All supplies of a robot arm enter through one removable panel at the back of its base. Positions are in mm from the panel's centre, seen from outside.

- The box opening behind is 158 × 86. Six M5 screws hold the panel at (±84, ±50) and (0, ±50); their heads are 8.5 wide.
- Power socket: flange 113 × 43.5, rear insert 83 × 32, four M4 screws on 103 × 32.
- Signal socket: flange 93 × 43.5, rear insert 63 × 32, four M4 screws on 83 × 32.
- An M14 air union with a 20 mm hexagon.
- A circuit board of 40 × 68 sits behind the panel, centred at (57, 0). Keep the socket inserts clear of it.
- The sockets must come off from outside. IP65 with gaskets. 400 a year.

Two sockets, one above the other, decide the layout. Their centres lie 23 mm above and below the middle, which leaves 2.5 mm between the flanges and 1 mm to the heads of the middle M5 screws. Both are shifted left: the power socket to -18 mm, so its insert misses the board, and the shorter signal socket to -32 mm, which leaves room beside it for the air union at (27, -26).

The panel is laser-cut from S235, 180 × 112 × 4 mm, which lands on the box all round its opening. In 4 mm an M4 thread has more than five turns, so the sockets screw straight into the panel and need no nuts behind it.

The windows are 86 × 35 and 66 × 35 mm, which gives each insert 1.5 mm all round and leaves an 11 mm web between them. The union's hole is 14.4 mm.

CAD program (build123d, mm):

```python
"""Panel, drawn in the frame of the robot's base: the panel's centre lies at (329.8, 0, 58) on its outer face, which looks toward +x. Seen from outside, +y is right and +z is up."""

import math
from collections import namedtuple
from dataclasses import dataclass
from build123d import *

CUT = Mode.SUBTRACT
X = Vector(1, 0, 0)
Y = Vector(0, 1, 0)
PITCH = {3: 0.5, 4: 0.7, 5: 0.8, 6: 1.0, 8: 1.25, 10: 1.5, 12: 1.75, 16: 2.0}
CLEAR = {3: 3.4, 4: 4.5, 5: 5.5, 6: 6.6, 8: 9, 10: 11, 12: 13.5, 16: 17.5}
DRILL_POINT = 140
GASKET_GAP = 0.8


def polar(r, angle, about=(0, 0)):
    return about[0] + r * math.cos(math.radians(angle)), about[1] + r * math.sin(math.radians(angle))


def corners(u, v, about=(0, 0)):
    return [(about[0] + a * u, about[1] + b * v) for a, b in ((1, 1), (-1, 1), (-1, -1), (1, -1))]


def rear(x, y=0, z=0):
    """A face that looks toward +x; its spots are (y, z)."""
    return Plane((x, y, z), Y, X)


ONE = [(0, 0)]


@dataclass
class Holes:
    """Like holes in a face. kind: plain, tapped or reamed; sink: a counterbore (d, depth); above: metal over the face that it clears."""

    face: Plane
    spots: list
    d: float
    depth: float
    kind: str = "plain"
    blind: bool = False
    sink: tuple = (0, 0)
    above: float = 0
    fine: float = 0
    tip: float = DRILL_POINT

    @property
    def pitch(self):
        return self.fine or PITCH[self.d]

    @property
    def drill_d(self):
        return {"plain": self.d, "tapped": self.kind == "tapped" and round(self.d - self.pitch, 2), "reamed": round(self.d, 1) - (0.2 if self.d < 13 else 0.25)}[self.kind]

    @property
    def drill_depth(self):
        return self.depth + self.blind * {"plain": 0, "tapped": self.kind == "tapped" and 2 * self.pitch, "reamed": 1}[self.kind]

    @property
    def point(self):
        return self.drill_d / 2 / math.tan(math.radians(self.tip / 2))

    def seats(self, lift=0):
        return [self.face.location * Pos(u, v, lift - self.sink[1]) for u, v in self.spots]

    def threads(self):
        at = self.face.from_local_coords
        return [{"male": False, "d": self.d, "pitch": self.pitch, "from": list(at((u, v, 0))), "to": list(at((u, v, -self.depth)))} for u, v in self.spots]


def passing(face, spots, screw_d, depth, **more):
    return Holes(face, spots, CLEAR[screw_d], depth, **more)


def tapped(face, spots, d, depth, blind=True, **more):
    return Holes(face, spots, d, depth, "tapped", blind, **more)


BOX_END = 325
BOX_H = 116
PANEL, PANEL_T, PANEL_X = (180, 112), 4, BOX_END + GASKET_GAP
PANEL_FACE = rear(PANEL_X + PANEL_T, 0, BOX_H / 2)
PANEL_SPOTS = [*corners(84, 50), (0, 50), (0, -50)]
PANEL_HOLES = passing(PANEL_FACE, PANEL_SPOTS, 5, PANEL_T)
Multipole = namedtuple("Multipole", "length columns rows pin lead at")
POWER, SIGNAL = Multipole(93, 10, 4, 2.5, 20, (-18, 23)), Multipole(73, 7, 6, 1.6, 14, (-32, -23))
MULTIPOLE_WINDOW = (7, 35)
MULTIPOLE_TAPS = [tapped(PANEL_FACE, corners(c.length / 2 + 5, 16, c.at), 4, PANEL_T, blind=False) for c in (POWER, SIGNAL)]
AIR_INLET_AT = (27, -26)
AIR_INLET_D = 14


def polygon(points, at=Plane.XY):
    return at * Face(Wire.make_polygon([(u, v, 0) for u, v in points]))


def hull(circles, inset=0, at=Plane.XY):
    """The outline round circles (u, v, r) that are listed anticlockwise."""
    circles = [(u, v, r - inset) for u, v, r in circles]
    pairs = list(zip(circles, circles[1:] + circles[:1]))
    normals = [math.degrees(math.atan2(b[1] - a[1], b[0] - a[0]) - math.acos((a[2] - b[2]) / math.dist(a[:2], b[:2]))) for a, b in pairs]
    edges = []
    for (a, b), here, then in zip(pairs, normals, normals[1:] + normals[:1]):
        edges.append(Edge.make_line(polar(a[2], here, a), polar(b[2], here, b)))
        edges.append(Edge.make_three_point_arc(*(polar(b[2], here + (then - here) % 360 * k / 2, b) for k in range(3))))
    return at * Face(Wire(edges))


def oblong(width, height, radius, about=(0, 0)):
    return [(*c, radius) for c in corners(width / 2 - radius, height / 2 - radius, about)]


def rod(d, start, end, at=Plane.XY, spots=ONE, mode=Mode.ADD):
    with Locations(*(at.location * Pos(u, v, (start + end) / 2) for u, v in spots)):
        Cylinder(d / 2, abs(end - start), mode=mode)


def prism(face, way, mode=Mode.ADD):
    extrude(face, way.length, dir=way.normalized(), mode=mode)


def drill(*sets):
    for h in sets:
        r, top = h.d / 2, h.above + 0.01
        mouth = [(h.sink[0] / 2, top), (h.sink[0] / 2, -h.sink[1]), (r, -h.sink[1])] if h.sink[0] else [(r, top)]
        if not h.blind:
            end = [(r, -h.depth - 0.5), (0, -h.depth - 0.5)]
        else:
            pilot = [(h.drill_d / 2, -h.depth), (h.drill_d / 2, -h.drill_depth)] if h.kind != "plain" else []
            end = [(r, -h.depth), *pilot, (0, -h.drill_depth - h.point)]
        cutter = Solid.revolve(polygon([(0, top), *mouth, *end], Plane.XZ), 360, Axis.Z)
        add([h.face.location * Pos(u, v) * cutter for u, v in h.spots], mode=CUT)


def at(face, spot=(0, 0), lift=0, turn=0):
    return face.location * Pos(*spot, lift) * Rot(0, 0, turn)


with BuildPart() as part:
    prism(hull(oblong(*PANEL, 6), at=PANEL_FACE), -X * PANEL_T)
    for c in (POWER, SIGNAL):
        prism(hull(oblong(c.length - MULTIPOLE_WINDOW[0], MULTIPOLE_WINDOW[1], 2, c.at), at=PANEL_FACE), -X * PANEL_T, CUT)
    rod(AIR_INLET_D + 0.4, -PANEL_T, 0, PANEL_FACE, [AIR_INLET_AT], CUT)
    drill(PANEL_HOLES, *MULTIPOLE_TAPS)

result = part.part
```
